Needed: 300 a year of the fixed end piece for a welded metal bellows. It seals the bellows under a bonnet plate and must come off for service. Vacuum is inside the bellows, room air outside.

Datum: the bonnet's underside, on the stem's axis. The bonnet has a recess 59.2 mm in diameter and 14 deep, with a 40 mm hole through its floor, and M5 threads at (±29, ±23). The bellows is 53 mm outside and 39 inside; its upper end lies 8 above the datum and is to be edge welded. A 36 mm stem collar moves inside it.

Side plates stand 74 apart, left and right. Sheet covers lie 31 in front and behind; each needs an M3 thread 3 below the datum, the front one 15 to the right and the back one 15 to the left. Moving arms rise to 9.6 below the datum as they tilt. The bake reaches 150 °C.

I mill this from 316L, which welds well and suits vacuum.

The bellows must end inside the bonnet, so the part is a hat on a plate. The hat is 59 mm in diameter and fills the recess; its 55 mm bore leaves 1 mm round the bellows. Under its roof a lip 1 mm wide and 1.5 mm deep meets the bellows' inner edge. It keeps the weld off the thick roof, but bellows foil is commonly only 0.1 to 0.2 mm thick, so the heat must be aimed at the lip and the melt run onto the foil.

The vacuum seal is on top of the hat: a groove 43 mm inside, 3.3 mm wide and 1.9 mm deep, for a 2.5 mm cord. It presses on the recess's floor, outside the 40 mm hole.

The plate is 73.6 x 62 x 8 mm. That fits between the side plates, puts its edges against the covers for their M3 threads, and stays 1.6 mm above the arms. Four 5.5 mm holes take the M5 screws.

The model, in CadQuery:

```python
"""Bellows flange. The bonnet's underside lies on z = 0."""

import cadquery as cq

PITCH = {3: 0.5, 4: 0.7, 5: 0.8, 6: 1, 8: 1.25, 10: 1.5}
CLEAR = {3: 3.4, 4: 4.5, 5: 5.5, 6: 6.6, 8: 9}


def four(x, y):
    return [(x, y), (-x, y), (-x, -y), (x, -y)]


BONNET_Z = 304
FACE_GROOVE = (3.3, 1.9)
PLATE_Z = 128
PLATE_H = BONNET_Z - PLATE_Z
COVER_Y = 31
COVER_SCREWS = [(15, 85), (-15, -85)]
COVER_Z = PLATE_Z + PLATE_H / 2
FLANGE_W, FLANGE_T, FLANGE_SCREWS, FLANGE_RING, COVER_THREAD = 73.6, 8, four(29, 23), 43, 9
HAT_D = 59
HAT_H = 14
HAT_BORE = 55
HAT_ROOF = 9.5
BELLOWS_ID = 39
LIP_W = 1
LIP_H = 1.5


def rod(d, z0, z1):
    return cq.Workplane("XY", origin=(0, 0, z0)).circle(d / 2).extrude(z1 - z0)


def cover_screw_at(side, which):
    """Where the front (-1) or back (1) cover's upper (0) or lower (1) screw enters the frame."""
    x, z = COVER_SCREWS[which]
    return cq.Vector(-side * x, side * COVER_Y, COVER_Z + z)


width, deep = FACE_GROOVE
groove = (
    cq.Workplane("XY", origin=(0, 0, HAT_H))
    .circle(FLANGE_RING / 2 + width)
    .circle(FLANGE_RING / 2)
    .extrude(-deep)
)

flange = (
    cq.Workplane("XY")
    .rect(FLANGE_W, 2 * COVER_Y)
    .extrude(-FLANGE_T)
    .union(rod(HAT_D, 0, HAT_H))
    .cut(rod(HAT_BORE, -FLANGE_T, HAT_ROOF))
    .union(rod(BELLOWS_ID + 2 * LIP_W, HAT_ROOF - LIP_H, HAT_ROOF))
    .cut(groove)
    .cut(rod(BELLOWS_ID, -FLANGE_T, HAT_H))
)

screws = (
    cq.Workplane("XY")
    .pushPoints(FLANGE_SCREWS)
    .circle(CLEAR[5] / 2)
    .extrude(-FLANGE_T)
)
flange = flange.cut(screws)

# The cover threads break out into the hat's bore.
for side in (-1, 1):
    place = cover_screw_at(side, 0) - cq.Vector(0, 0, BONNET_Z)
    thread = (
        cq.Workplane(cq.Plane(origin=place, xDir=(1, 0, 0), normal=(0, side, 0)))
        .circle(3 / 2)
        .extrude(-(COVER_THREAD + 2 * PITCH[3]))
    )
    flange = flange.cut(thread)

result = flange
```
